Inside each roller of a machinery skate and its side support, two bearings with 30 mm bore sit 32 mm apart on an axle, and this piece keeps their inner rings at that distance. The inner rings are 44.6 mm across, the roller turns round the piece with a 65 mm bore, and the 30 mm axle, with a 1.5 mm chamfer on its end, is pushed through only after both bearings are in and the piece can no longer be reached. When the skate scrubs sideways in a turn, a roller is pushed along its axle with up to 17 kN, and as a safe limit the piece should stand all of it; ten go into each product, so 3,000 a year.

At 3,000 a year this is a lathe part, turned from C45 hollow bar, tumbled and zinc-plated.

The length is the bearing distance, 32 mm. The bore is 30.2 mm, so it slips over the axle. The 40 mm outside diameter stays below the inner rings' 44.6 mm, so the ends touch only the rings. Inside the 0.5 mm chamfers each end has 430 mm² of face, and 17 kN presses on it with 40 MPa.

The spacer lies loose and out of reach when the axle arrives. Without help it would drop to the bottom of the 65 mm bore and block the way. A collar of 64 mm diameter, 2 mm thick, holds it within 0.5 mm of centre, and the axle's 1.5 mm chamfer picks it up from there. Once on the axle, the collar runs clear of the turning roller.

The collar sits in the middle, so the piece can go in either way round.

The model, in build123d:

```python
"""Inner spacer."""

from build123d import *

LEAD_IN = 0.5
ROLLER_W = 90
CORE_BORE = 65
BEARING_W = 19
BEARING_SUNK = 10
SPACER_BORE = 30.2
SPACER_D = 40
COLLAR_PLAY = 1
COLLAR_T = 2
INNER_SPACER_L = ROLLER_W - 2 * (BEARING_SUNK + BEARING_W)  # between the inner rings
BASE = (Align.CENTER, Align.CENTER, Align.MIN)


def collared(length, bore, back):
    """The steps of a spacer whose collar lies in that bore, so far back from its end."""
    return [(SPACER_D, back), (bore - COLLAR_PLAY, COLLAR_T), (SPACER_D, length - back - COLLAR_T)]


INNER_SPACER = collared(INNER_SPACER_L, CORE_BORE, (INNER_SPACER_L - COLLAR_T) / 2)
steps = INNER_SPACER

with BuildPart() as ring:
    top = 0
    for d, length in steps:
        with Locations((0, 0, top)):
            Cylinder(d / 2, length, align=BASE)
        top += length
    Hole(SPACER_BORE / 2)
    chamfer(ring.edges().group_by(Axis.Z)[0] + ring.edges().group_by(Axis.Z)[-1], LEAD_IN)

result = ring.part
```
